The roof of a robot cell needs clear panels that keep people out and let light in. The frame's top is 1520 mm wide and 2000 mm long, made of 40 mm aluminium bars with a slot along the middle of each. Bars run round the edge, and across at 620, 1000 and 1380 mm from the front.

One design should serve as both the front and the rear half; 400 a year.

Leads of 5 to 6 mm lie across the top of the left edge bar. From the front they cross at 45 to 54, 645, 975, 1025 and 1955 mm. They rise just inside the bar, within 45 mm of it.

The hall's temperature varies by 20 K either way from that at assembly. Nobody walks on the roof. The panels go on last, from above, and must come off for work on the leads.

Polycarbonate doesn't shatter over people's heads, and at 4 mm one half weighs about 7 kg. It is routed, since a laser chars this plastic.

The pane measures 1516 x 996 mm. The halves part by 4 mm over the middle bar, so no cross bar has to be added.

Polycarbonate grows more than the frame: (68 - 23) x 10⁻⁶ x 20 x 1480 = 1.3 mm between the outer screws, or 0.7 mm at each side. The eight holes are 8 mm for M6 screws, which gives 1 mm each way. Large washers, lightly tightened, let it slide. The holes follow the bars' slots.

Three notches in the left edge, reaching 85 mm in from the frame's side, clear the leads: at the outer corner, at 645 mm and at the middle bar. The pane is turned over for the rear half, so the corner and middle notches serve there too. The rear copy's third notch stays unused, a small opening accepted for the sake of one part.

The model, in FreeCAD:

```python
"""Roof pane. The front half of the roof, from the cell's corner; the rear half is the same piece, turned over."""

import FreeCAD as App
import Part
from FreeCAD import Vector

WIDTH = 1520
LENGTH = 2000
GRID = 40
HALF = GRID / 2
ROOF_Y = (620, 1000, 1380)
ROOF_SCREWS_Y, ROOF_SCREWS_X = (100, 520, 940, 1060, 1480, 1900), (550, 970)
CLIP_Z = 5.5
PANE = 4
ROOF_PANE_GAP = 4
ROOF_HOLE = 8
ROOF_NOTCHES, NOTCH_DEPTH = ((0, 120), (ROOF_Y[0] + HALF + CLIP_Z, 14), (LENGTH / 2, 68)), 85  # y and width: the roof's leads lie in them, on the left top bar
SIDES, ENDS = (HALF, WIDTH - HALF), (HALF, LENGTH - HALF)


def rounded_plate(x, y, width, length, radius):
    """A plate of the pane's thickness, centred on x and y, with rounded corners."""
    plate = Part.makeBox(width, length, PANE, Vector(x - width / 2, y - length / 2, 0))
    corners = [e for e in plate.Edges if e.BoundBox.ZLength > PANE / 2]
    return plate.makeFillet(radius, corners)


pane = rounded_plate(WIDTH / 2, LENGTH / 4, WIDTH - ROOF_PANE_GAP, LENGTH / 2 - ROOF_PANE_GAP, 4)

screws = [(x, y) for x in SIDES for y in ROOF_SCREWS_Y if y < LENGTH / 2] + [(x, ENDS[0]) for x in ROOF_SCREWS_X]
for x, y in screws:
    pane = pane.cut(Part.makeCylinder(ROOF_HOLE / 2, PANE, Vector(x, y, 0)))

for y, wide in ROOF_NOTCHES:
    pane = pane.cut(rounded_plate(0, y, 2 * NOTCH_DEPTH, wide, 5))

result = pane
Part.show(result)
```
